Worn on the back of the hand, this tray holds four finger actuators against their cords. Zero is the centre of the cord tube's port in the rear wall; x points to the fingers, y to the thumb, z up. The port takes a bonded insert, 12 × 7 mm, which pushes forward with 233 N. The glove lies at z −15, with M2.5 screws at (33.5, ±22) and (59.5, 0). An arched cover, about 15 mm up in the middle, has M2 screws at (14.5, ±20), z 7.9; an inner lid at z 7 has screws at (39.5, ±16). The actuators, 15.4 × 12.2 mm, start at (65.5, ±10.2, −1.8) and (56.5, ±30, −5), splayed −7, 0, 1 and 3 degrees from little to index finger. Six millimetres behind, each has a neck 9 wide, 8 high and 2.4 long, and presses back with up to 65 N. Four 2 mm liners lead cords to them. Yearly need: 20.

The forces nearly cancel inside this piece: the tube pushes forward at the port, and the four actuators push back. Floor and walls, 2.2 mm thick and 1.6 mm in the side grooves, join the two.

Each actuator drops from above into a notched bulkhead. This is 2.2 mm thick for the 2.4 mm neck, and the notch is 9.4 mm wide. The outer bulkheads reach the shell. Ahead of them, 1.5 mm dividers keep the bellows apart, and the floor is cut back where the outer ones dip.

Ahead of the port a gate with four 1.2 mm eyes separates the cords, and a socket ahead of it holds the liners' ends. From there the liners lie round hollow drums of 7 and 9 mm radius, so they bend smoothly and can be laid in by hand.

The glove's insert holes are open at the top, since the screws go deeper as the cloth settles. Powder-printed PA12 gives all this in one piece without a mould.

The part in build123d (millimetres):

```python
"""Hand base. The origin of the hand's frame, used here, lies 76.5 ahead of the port's centre and 8 above it; the axes point as in the brief."""

import math
from collections import namedtuple
from functools import cache
from build123d import *

UP = (Align.CENTER, Align.CENTER, Align.MIN)
DOWN = (Align.CENTER, Align.CENTER, Align.MAX)
SIDES = (-1, 1)
PLAY = 0.2  # between printed pieces
BOND = 0.1  # play in a glued seat
M2_INSERT = 3
M25_INSERT = 3.5
M25_INSERT_L = 4
TAPPING_PILOT = 1.7
BOSS_D = 6.5
PORT_WALL = 7
PORT_INSERT = 12
LINER_D, LANE = 2, 1.45  # in the hand housing each finger's cord runs in a PTFE liner 2 x 1
LANES = {"Little": (-LANE, 0), "Ring": (0, -LANE), "Middle": (0, LANE), "Index": (LANE, 0)}  # how the liners lie in the gate
BOX_W = 70
PLATE_W = 18
HAND_PORT, FLOOR_Z, HAND_WALL = (-76.5, 0, -8), -23, 2.2
HAND_SIDE = [(HAND_PORT[0], 11.5, 3), (-58.5, 35.5, 65), (-29, 49, 18), (-21, 46.5, 0)]  # x, y, corner radius
MOUTH_X, MOUTH_Y, MOUTH_WALL, FLOOR_FRONT = -12, 39.5, 1.5, -1
DIVIDERS, DIVIDER_T, DIVIDER_TOP, DIVIDER_BACK = [(-20.5, -1), (0, 1), (20.5, -1)], 1.5, -1, -19  # y, front
RIB_X, RIB_Z, RIB_PITCH, RIB_COUNT, RIB_GROOVE, RIB_DEPTH = (-70, -28), -20.3, 2.1, 5, 0.9, 0.6
FACET_NICK = ((-21, -20), (-18.5, -16.2))  # x, z; the lowest groove runs on under it to the mouth
VENTS, VENT_H = [(-56, -31), (-28.5, -22)], 1.6
ROOF_T = 2.8
ROOF_ACROSS = (0, 12, 24, 36, 52)
ROOF_ROWS = [(-84, (5.6, 4.4, 0.8, -4.6, -15)), (-64, (8.8, 7.7, 4, -1.6, -12)), (-44, (10.4, 9.3, 6, 0.6, -9.4)), (-24, (9.6, 8.6, 5.9, 1.4, -7.6)), (-4, (6.6, 5.8, 3.6, 0.2, -7.2)), (12, (3, 2.4, 0.6, -2, -8))]
SPINE_TOP = 13.6
ROOF_REAR, ROOF_FRONT = (-62, 20, 2.9, -0.1), (-21, 36, -0.6, -2.6)  # x, y, screw's seat, joint face
GUIDE_SCREW = (-37, 16)
DRUM_WALL = 1.5
GATE_D, GATE_WEB, GATE_SOCKET, GATE_EYE = 8, 1.5, 2.5, 1.2  # where the liners start
DRUMS = {"gate": (-65.5, 9.6, 7), "outer": (-31, 20.6, 7), "middle": (-32, 0, 9)}  # the liners bend round them: x, y, radius
GLOVE_SCREWS = [(-43, -22), (-43, 22), (-17, 0)]
ROOT_BLOCK = 6
ROOT_NECK = (2.4, 9, 8)
Finger = namedtuple("Finger", "root splay roll pitch bellows blocks sleeve valleys drops")
FINGERS = {
    "Little": Finger((-20, -30, -13), -7, 4, 8, ("Little", "Short", "Short"), (10, 10, 13), (17.5, 6.5, 17.5, 13.5), (5, 2, 1), (16, 14, 12)),
    "Ring": Finger((-11, -10.2, -9.8), 0, 0, 8, ("Ring", "Bent", "Short"), (18, 19, 13), (20, 10, 21, 16), (6, 5, 0), (18, 15, 14)),
    "Middle": Finger((-11, 10.2, -9.8), 1, 0, 11, ("Long", "Bent", "Short"), (19, 21, 16), (20, 10, 21, 16), (8, 5, 0), (18, 15, 14)),
    "Index": Finger((-20, 30, -13), 3, -2, 4, ("Long", "Index", "Short"), (20, 20, 14), (20, 10, 21, 16), (8, 3, 0), (18, 15, 14)),
}
ALONG = Plane.YZ.location  # turns z toward the fingers
GATE_X = HAND_PORT[0] + PORT_WALL


def block(x, y, z):
    """A box between two values on each axis."""
    return Solid.make_box(x[1] - x[0], y[1] - y[0], z[1] - z[0], Plane((x[0], y[0], z[0])))


def outline(corners):
    """A face through corners (x, y) or (x, y, radius)."""
    with BuildSketch(mode=Mode.PRIVATE) as plan:
        turning = sum(a[0] * b[1] - a[1] * b[0] for a, b in zip(corners, [*corners[1:], corners[0]]))
        Polygon(*[c[:2] for c in corners][::1 if turning > 0 else -1], align=None)
        for x, y, radius in (c for c in corners if len(c) > 2 and c[2]):
            fillet(plan.vertices().sort_by_distance((x, y, 0))[0], radius)
    return plan.sketch.face()


def grown(face, by):
    return Face(face.outer_wire().offset_2d(by))


def both_sides(half):
    """The corners of a plan that is symmetric about the x axis."""
    return [(x, -y, *r) for x, y, *r in half] + half[::-1]


def prism(face, z0, z1):
    return Solid.extrude(Pos(0, 0, z0) * face, (0, 0, z1 - z0))


def rod(frame, diameter, x):
    """A cylinder between two values on a frame's x."""
    return Solid.make_cylinder(diameter / 2, x[1] - x[0], Plane(frame * Pos(x[0], 0, 0) * ALONG))


def middle(thickness):
    return -thickness / 2, thickness / 2


@cache
def under(rows, drop=0.0):
    """All that lies under an arched surface, lowered by drop. A row gives x and the heights at ROOF_ACROSS."""
    wires = []
    for x, heights in rows:
        arch = [Vector(x, y, z - drop) for y, z in zip(ROOF_ACROSS, heights)]
        arch = [Vector(x, -p.Y, p.Z) for p in arch[:0:-1]] + arch
        feet = [arch[-1], Vector(x, arch[-1].Y, 2 * FLOOR_Z), Vector(x, arch[0].Y, 2 * FLOOR_Z), arch[0]]
        wires.append(Wire([Edge.make_spline(arch, parameters=[p.Y for p in arch]), *(Edge.make_line(a, b) for a, b in zip(feet, feet[1:]))]))
    return Solid.make_loft(wires)


ROOF = tuple(ROOF_ROWS)
ROOF_SCREWS = [(x, s * y, seat, face) for x, y, seat, face in (ROOF_REAR, ROOF_FRONT) for s in SIDES]


def root_place(name):
    """A root's frame in the hand's: origin in the middle of its front face."""
    return Pos(FINGERS[name].root) * Rot(0, 0, FINGERS[name].splay)


plan = outline(both_sides([*HAND_SIDE, (MOUTH_X, MOUTH_Y + MOUTH_WALL)]))
floor, edge = FLOOR_Z + HAND_WALL, DIVIDERS[-1][0] + DIVIDER_T / 2
with BuildPart() as base:
    add(prism(plan, FLOOR_Z, SPINE_TOP))
    chamfer(base.faces().sort_by(Axis.Z)[0].edges(), 0.6)
    add(prism(grown(plan, -HAND_WALL), floor, SPINE_TOP), mode=Mode.SUBTRACT)
    add(block((MOUTH_X - 2 * HAND_WALL, 0), (-MOUTH_Y, MOUTH_Y), (floor, SPINE_TOP)), mode=Mode.SUBTRACT)
    with Locations(Plane.YZ.offset(HAND_PORT[0]) * Pos(HAND_PORT[1:])):
        Cylinder(PLATE_W / 2 - 1, PORT_WALL, align=UP)
    add(under(ROOF, ROOF_T + PLAY), mode=Mode.INTERSECT)
    with BuildPart(mode=Mode.SUBTRACT):  # grooves along the cheeks
        for k in range(RIB_COUNT):
            add(block(RIB_X, (-BOX_W, BOX_W), (RIB_Z + k * RIB_PITCH, RIB_Z + k * RIB_PITCH + RIB_GROOVE)))
        add([block(x, middle(2 * BOX_W), z) for x, z in (FACET_NICK, ((RIB_X[1], MOUTH_X - MOUTH_WALL), (RIB_Z, RIB_Z + RIB_GROOVE)))])
        add(prism(grown(plan, -RIB_DEPTH), FLOOR_Z, 0), mode=Mode.SUBTRACT)
    with BuildPart(mode=Mode.SUBTRACT):  # slits under the cheeks
        for span in VENTS:
            add(block(span, (-MOUTH_Y - 10, MOUTH_Y + 10), (FLOOR_Z, SPINE_TOP)))
        add(under(ROOF, ROOF_T + PLAY + VENT_H), mode=Mode.SUBTRACT)
    add(block((MOUTH_X - 1, FLOOR_FRONT), (-edge, edge), (FLOOR_Z, floor)))
    for s in SIDES:  # the outer bellows dip over the floor's edge
        add(block((MOUTH_X - 2, 0), sorted((s * edge, s * MOUTH_Y)), (FLOOR_Z, floor)), mode=Mode.SUBTRACT)
    for y, front in DIVIDERS:
        extrude(Plane.XZ.offset(-y) * outline([(DIVIDER_BACK - 9 * bool(y), floor), (FLOOR_FRONT, floor), (front, floor + 2), (front, DIVIDER_TOP, 1), (DIVIDER_BACK - 9 * bool(y), DIVIDER_TOP)]), DIVIDER_T / 2, both=True)
    for name, finger in FINGERS.items():  # bulkheads, notched for the roots' necks
        length, width, height = ROOT_NECK
        span, low = (PLAY - ROOT_BLOCK - length, -ROOT_BLOCK), floor - finger.root[2]
        across = (-10, 10) if abs(finger.root[1]) < edge else sorted(math.copysign(1, finger.root[1]) * y for y in (-10, 20))  # the outer ones reach the shell
        add(root_place(name) * block(span, across, (low, height / 2)) & prism(grown(plan, -HAND_WALL / 2), FLOOR_Z, 0))
        add(root_place(name) * block(span, (-width / 2 - PLAY, width / 2 + PLAY), (-height / 2, height)), mode=Mode.SUBTRACT)
    for name, (x, y, radius) in DRUMS.items():  # the liners are laid round these from above; the outer ones end behind the roots
        with BuildPart():
            with Locations(*[(x, side, floor) for side in sorted({-y, y})]):
                Cylinder(radius, DIVIDER_TOP - floor, align=UP)
                Cylinder(radius - DRUM_WALL, DIVIDER_TOP - floor, align=UP, mode=Mode.SUBTRACT)
            if name == "outer":
                split(bisect_by=Plane.YZ.offset(x), keep=Keep.BOTTOM)
    gate = Pos(GATE_X, *HAND_PORT[1:])  # four eyes, and ahead of them the socket that the liners end in
    add(rod(gate, GATE_D, (0, GATE_WEB + GATE_SOCKET)))
    add([rod(gate, 2 * LANE + LINER_D + PLAY, (GATE_WEB, GATE_WEB + GATE_SOCKET)), *(rod(gate * Pos(0, *lane), GATE_EYE, (0, GATE_WEB)) for lane in LANES.values())], mode=Mode.SUBTRACT)
    for x, y, top, size, depth in [*((x, y, face, M2_INSERT, 5) for x, y, seat, face in ROOF_SCREWS[:2]), *((GUIDE_SCREW[0], s * GUIDE_SCREW[1], DIVIDER_TOP, TAPPING_PILOT, 6) for s in SIDES)]:
        with Locations((x, y, top)):
            Cylinder(BOSS_D / 2, top - floor, align=DOWN)
            Cylinder(size / 2, depth, align=DOWN, mode=Mode.SUBTRACT)
    with Locations(*[(x, y, FLOOR_Z) for x, y in GLOVE_SCREWS]):  # open at the top: the screws go deeper as the cloth settles
        Cylinder(BOSS_D / 2, M25_INSERT_L + 2, align=UP)
        Cylinder(M25_INSERT / 2, M25_INSERT_L + 3, align=UP, mode=Mode.SUBTRACT)
    with Locations(Plane.YZ.offset(HAND_PORT[0]) * Pos(HAND_PORT[1:])):
        Cylinder((PORT_INSERT + BOND) / 2, PORT_WALL, align=UP, mode=Mode.SUBTRACT)  # for the G1/8 insert

result = base.part
```
